- Covers the middle of a four-jaw gripper's front face, over the moving wedge.
- Lies in a round recess, 55 mm across and 2 mm deep. Neither the plate nor its screws may stand out of it.
- Four jaw necks, each 11.98 mm wide, pass through at 90 degrees. Their inner ends are 17.5 mm from the centre when closed, and they move 8 mm outward from there.
- Four M3 countersunk screws, 22 mm from the centre, midway between the jaws.
- In work the wedge stops 0.5 mm below the plate. At assembly the wedge leans on it while the piston is pushed onto the rod by hand.
- Dry workshop, 1,200 a year, low cost.

In work this plate carries no load; it only has to cover, and to back the wedge once at assembly. Flat sheet is enough. I choose 2 mm stainless 304, which fills the recess flush and needs no coating. The outline is laser cut, which needs no press tool at 1,200 a year.

The disc is 54.5 mm across, 0.25 mm clear all round. Four open notches let the necks through. They are 12.6 mm wide, about 0.3 mm clear on each side, and begin 17 mm from the centre, 0.5 mm short of the closed jaws. The gaps are small only while the jaws are closed. Open jaws leave about 8.5 mm of each notch free behind their necks, so dust and chips can pass.

The screw holes are 3.6 mm, countersunk to 6.3 mm so that the heads lie flush.

The part in FreeCAD (millimetres):

```python
"""Cover plate."""

import math
import FreeCAD as App
import Part
from FreeCAD import Vector

JAW_ANGLES = (0, 90, 180, 270)
PLATE_SEAT_D = 55
PLATE_D = PLATE_SEAT_D - 0.5
PLATE_T = 2
NOTCH_W, NOTCH_R, NOTCH_CORNER = 12.6, 17, 0.3
SCREW_CIRCLE_R, SCREW_START = 22, 45
SCREW_HOLE_D = 3.6
SCREW_SINK_D = 6.3
SCREW_PLACES = [(SCREW_CIRCLE_R * math.cos(math.radians(a + SCREW_START)), SCREW_CIRCLE_R * math.sin(math.radians(a + SCREW_START))) for a in JAW_ANGLES]
JAW_L = 28

plate = Part.makeCylinder(PLATE_D / 2, PLATE_T)

notch = Part.makeBox(JAW_L, NOTCH_W, PLATE_T + 2, Vector(NOTCH_R, -NOTCH_W / 2, -1))
upright = [e for e in notch.Edges if e.BoundBox.ZLength > PLATE_T]
notch = notch.makeFillet(NOTCH_CORNER, upright)
for a in JAW_ANGLES:
    plate = plate.cut(notch.rotated(Vector(0, 0, 0), Vector(0, 0, 1), a))

sink_depth = (SCREW_SINK_D - SCREW_HOLE_D) / 2  # 90 degree countersink
for x, y in SCREW_PLACES:
    plate = plate.cut(Part.makeCylinder(SCREW_HOLE_D / 2, PLATE_T + 2, Vector(x, y, -1)))
    plate = plate.cut(Part.makeCone(SCREW_HOLE_D / 2, SCREW_SINK_D / 2, sink_depth, Vector(x, y, PLATE_T - sink_depth)))

result = plate
Part.show(result)
```
